In a servo's gear train this wheel takes the drive from a small pinion and passes it to a steel pinion on its own axis. A fixed tower stands in the way underneath. Datum: the wheel's underside z 0, on its axis; mm.
- Driving pinion: 11 teeth, module 0.3, 20 degrees, shift +0.45, at 9.15 centres, z -0.45 to 1.55. Ratio 50 : 11.
- Steel pinion: seat of ten tooth stubs turned down to Ø4.03, z 2.85 to 5.35, to be gripped for 94 N·mm at stall.
- Tower: Ø7 up to z 1.2, then Ø4.4 up to z 2.8. The wheel must never touch it; the pinion's end may rest on it, as the gear floats 0.05 down and 0.15 up.
- Neighbouring gears on an axis 9.15 away: Ø6.95 from z 1.6 to 5.8, Ø14.8 above z 5.8.
- 717 rpm, greased, 50,000 a year. Centres may close by 0.08.

The teeth sit low, the seat sits high, and a tower fills the space between. So the wheel is a cup, turned upside down over the tower.

It has 50 teeth, 1.2 mm wide. They are shifted inward by 0.45 to keep the centres and thinned by 0.05 for backlash. With the usual tip and root circles, 15.33 and 13.98 mm, they would clear the pinion's by only 0.25 x 0.3 = 0.075 mm, and bottom just before the centres have closed by 0.08. So the tip circle is 15.30 mm and the root circle 13.95 mm, which gives 0.09 mm. The force is 94/7.5 = 12.5 N, which brass carries well, and brass turns and hobs quickly.

The cup is 7.8 mm inside, 0.4 mm clear of the tower all round, and 2.95 deep. Its outside is 9.6 mm, which leaves 0.9 mm of wall and the same gap to the neighbouring pinion. A 1.1 mm web closes it.

At 2.85 mm deep, the cup's floor would be only 0.05 mm above the tower and flush with the pinion's end, and would rub on the rim of the tower's top when the gear settles. The further 0.1 mm keeps it off, so the pinion's end carries the gear alone, and 2.4 mm of bore remain.

A hub of 6.4 mm rises from the web, so the 4.0 mm bore grips the pinion over nearly all the 2.5 mm of its seat with 0.03 mm of press. It ends 0.45 mm below the large neighbour. Bore, hub, cup and rim are turned and the teeth hobbed in one holding, which keeps the teeth true to the bore.

The model, in CadQuery:

```python
"""Second wheel."""

import math
import cadquery as cq

LEAD_IN = 0.3
PRESSURE_ANGLE = 20
WHEEL_2 = (0.3, 50, -0.45, 0.05)  # module, count, shift, thinning
TOOTH_DROP = 0.015  # tip and root lie this much nearer the axis than usual, so that the centres can close by 0.08
BORE_BREAK = 0.15
WHEEL_2_FACE = 1.2
WHEEL_2_BORE = 4
CUP_D, CUP_BORE, CUP_DEPTH, CUP_WEB = 9.6, 7.8, 2.95, 1.1  # wheel 2 is a cup that turns over the tower; its floor lies 0.1 above the pinion's end
CUP_HUB_D, CUP_HUB_L = 6.4, 2.4  # the hub's length counts from the cup's floor, web included


def tip_d(teeth):
    module, count, shift, _ = teeth
    return module * (count + 2 + 2 * shift) - 2 * TOOTH_DROP


def gear_outline(teeth):
    """Involute teeth, the first of them on +x."""
    module, count, shift, thinning = teeth
    angle, pitch_r, tip_r = math.radians(PRESSURE_ANGLE), module * count / 2, tip_d(teeth) / 2
    base_r, root_r = pitch_r * math.cos(angle), tip_r - 2.25 * module
    thickness = module * (math.pi / 2 + 2 * shift * math.tan(angle)) - thinning

    def half_angle(r):
        roll = math.acos(min(base_r / r, 1))
        return thickness / (2 * pitch_r) + math.tan(angle) - angle - math.tan(roll) + roll

    def spot(r, turn):
        return r * math.cos(turn), r * math.sin(turn)

    start_r, pitch = max(root_r, base_r + 0.1 * module), 2 * math.pi / count
    flank = (start_r, start_r + 0.4 * (tip_r - start_r), tip_r)
    outline = cq.Workplane("XY").moveTo(*spot(start_r, -half_angle(start_r)))
    for k in range(count):
        rising = [spot(r, k * pitch - half_angle(r)) for r in flank]
        falling = [spot(r, k * pitch + half_angle(r)) for r in reversed(flank)]
        gap = [spot(root_r, k * pitch + turn) for turn in (half_angle(start_r), pitch / 2, pitch - half_angle(start_r))]
        outline = (
            outline.threePointArc(rising[1], rising[2])
            .threePointArc(spot(tip_r, k * pitch), falling[0])
            .threePointArc(falling[1], falling[2])
        )
        if start_r > root_r:
            outline = outline.lineTo(*gap[0])
        outline = outline.threePointArc(gap[1], gap[2])
        if start_r > root_r:
            outline = outline.lineTo(*spot(start_r, (k + 1) * pitch - half_angle(start_r)))
    return outline.close()


cup_top, hub_top = CUP_DEPTH + CUP_WEB, CUP_DEPTH + CUP_HUB_L
cup = cq.Workplane("XY").circle(CUP_D / 2).extrude(cup_top).faces(">Z").edges().chamfer(LEAD_IN)
hub = cq.Workplane("XY").circle(CUP_HUB_D / 2).extrude(hub_top).faces(">Z").edges().chamfer(LEAD_IN)

wheel = gear_outline(WHEEL_2).extrude(WHEEL_2_FACE).union(cup).union(hub)
wheel = (
    wheel.faces("<Z")
    .workplane(origin=(0, 0, 0))
    .cboreHole(WHEEL_2_BORE, CUP_BORE, CUP_DEPTH)
)
wheel = wheel.faces(">Z").edges(cq.selectors.RadiusNthSelector(0)).chamfer(BORE_BREAK)

result = wheel
```
